Steel channels, 170 mm high outside and bent from 5 mm sheet with 10 mm inside radii, clamp a transformer's core, and their 55 mm flanges need tying to each other at 24 places in each unit, or 14,400 a year. At the worst of these a tensioned band pushes the flanges toward each other with 14 kN, through 8 mm round bars let into their edges, centred 51 mm from the channel's outer back face and flush with the flanges' inner faces. There are eight such places. The other 16 lie on either side of the outer tie rods, each of which pulls one flange away from the other with 6 kN. The part lives in hot oil.

Alone, a 5 mm flange folds: 14 kN at a lever of 48.5 mm would need some 300 mm of its length even when fully plastic. A plate between the flanges takes the force straight across.

I cut it by laser from 5 mm S355, like the channel, so the fillet welds join equal thicknesses. It is 159.5 mm high in a 160 mm space, which lets it slide in without hammering. From the channel's back it reaches 48 mm outward, to 53 mm, and so stands under the round bar's centre.

As a free strut it sees 14,000/(5 x 48) = 58 MPa, and the load's offset of 22 mm adds 160 MPa at the outer edge: about 220 MPa together. At its ends, where the cut corners leave 38 mm and the offset is 17 mm, the same sum gives 74 + 198 = 272 MPa, the highest, and still below the 355 MPa yield. Beside a tie rod two ribs share the 6 kN, and the welds of each pass on a pull of 3 kN, about a fifth of the band's load.

The two inner corners are cut off by 10 x 10 mm to clear the bends. One flat outline with no bends or holes suits this number of pieces.

The part in CadQuery (millimetres):

```python
"""Clamp rib. Ties a clamp's two flanges under a band or beside an outer tie rod. Its inner corners clear the bends."""

import cadquery as cq

clamp_height = 170
clamp_t = 5
clamp_r = 10
rib_width = 48
rib_snipe = clamp_r
rib_play = 0.5

half, heel, toe = (clamp_height - rib_play) / 2 - clamp_t, clamp_t + rib_snipe, clamp_t + rib_width
rib = (
    cq.Workplane("XZ")
    .polyline([(clamp_t, rib_snipe - half), (heel, -half), (toe, -half), (toe, half), (heel, half), (clamp_t, half - rib_snipe)])
    .close()
    .extrude(clamp_t / 2, both=True)
)

result = rib
```
